Six pivots on a robot's levelling rods and balancer have a sealed spherical roller bearing, 40 × 80 × 28 mm, in an 80 mm bore. This part lies between the bearing and the pivot's M40 lock nut: it passes the nut's clamping force to the inner ring and keeps dirt and water jets off the seal. Measured from the bearing's middle, the inner ring's face is at 14 mm and is 52 mm across. A snap ring, 76.4 mm inside, fills the bore from 14 to 16, and the nut bears at 20. The eye swings on the pin and may tilt slightly. 2400 are needed each year.

It is a stepped washer, turned from C45 bar and painted except where it must bear on its neighbours. The total thickness is 6 mm, which exactly fills the space from the inner ring to the nut.

A 52 mm step, 2.5 mm high, touches only the inner ring, so the nut's force never reaches the outer ring or the seal. From there the disc widens to 78 mm. It clears the snap ring by 0.5 mm and the bore by 1 mm all round. The eye can swing and tilt a little without rubbing, yet a jet finds no straight way to the seal. The 40.3 mm hole slips over the pin's thread.

The part in OpenSCAD (millimetres):

```openscad
// Eye cover. The bearing's middle is at z = 20, and z points to the nut.

$fn = 192;

start = 34;
outside = [[52, 36.5], [78, 40]];  // [diameter, end z] of each step
inside = 40.3;
edge = 0.5;

spigot = outside[0][0] / 2;
shoulder = outside[0][1];
rim = outside[1][0] / 2;
end = outside[1][1];
bore = inside / 2;

rotate_extrude()
    polygon([
        // Outside
        [spigot - edge, start],
        [spigot, start + edge],
        [spigot, shoulder],
        [rim - edge, shoulder],
        [rim, shoulder + edge],
        [rim, end - edge],
        [rim - edge, end],
        // Bore
        [bore + edge, end],
        [bore, end - edge],
        [bore, start + edge],
        [bore + edge, start]
    ]);
```
